We need a seal between a cooling fan and the air duct that feeds it, in the nose of a drone. Datum is the fan's axis on its inlet face. The fan is 50 × 50 mm with a 47.2 mm bore. Two M3 button heads, 5.7 mm across and 1.65 mm high, stand on that face at (20, 20) and (−20, −20). The duct has a flat back about 56 mm high with a port 46 mm wide and 47.6 mm high, and it stops 2 mm from the fan. It arrives almost edgeways, because the nose is lowered at 10° to the fan's face. The seal stays on the fan when the nose comes off. It sees outside air from −20 to 50 °C and carries no load. Make 10,000 a year.

The gap is 2 mm and its tolerance comes from several large pieces, so the seal has to be soft. I use self-adhesive closed-cell foam, 3 mm thick, which the duct squeezes by a third. At 10° the last millimetre of squeeze comes with nearly 6 mm of sliding, so the adhesive side goes on the fan.

At the middle of each side the fan's rim is only 1.4 mm wide. I make the seal 54 mm square, which gives 3.4 mm of foam there and still fits on the duct's back. The outer 2 mm hangs past the fan with nothing behind it, so it makes the strip easier to handle but doesn't widen the seal. What is squeezed between fan and duct is only 1.4 mm wide at the sides, and about 1.2 mm above and below the bore, where the port is taller than the opening. The opening matches the fan's 47.2 mm bore. Two 6.2 mm holes clear the screw heads, which stay 0.35 mm below the duct. They leave 1.6 mm of foam to the bore. The outline is flat with 2 mm corners, so a steel-rule die cuts it in one stroke.

The part in FreeCAD (millimetres):

```python
"""Fan seal. On the fan's inlet; the duct closes on it as the nose comes down."""

import FreeCAD as App
import Part
from FreeCAD import Vector

FAN_SIZE = 50
FAN_BORE = 47.2
FAN_SEAL_T = 3
FAN_BOLTS = 20

FAN_SCREWS = [(s * FAN_BOLTS, s * FAN_BOLTS) for s in (1, -1)]
FAN_SEAL_SIZE = FAN_SIZE + 4
FAN_SEAL_HOLES = [(FAN_BORE, (0, 0)), *((6.2, at) for at in FAN_SCREWS)]

seal = Part.makeBox(FAN_SEAL_SIZE, FAN_SEAL_SIZE, FAN_SEAL_T,
                    Vector(-FAN_SEAL_SIZE / 2, -FAN_SEAL_SIZE / 2, 0))
seal = seal.makeFillet(2, [e for e in seal.Edges if e.BoundBox.ZLength > FAN_SEAL_T / 2])
for d, (x, y) in FAN_SEAL_HOLES:
    seal = seal.cut(Part.makeCylinder(d / 2, FAN_SEAL_T + 2, Vector(x, y, -1)))

result = seal
Part.show(result)
```
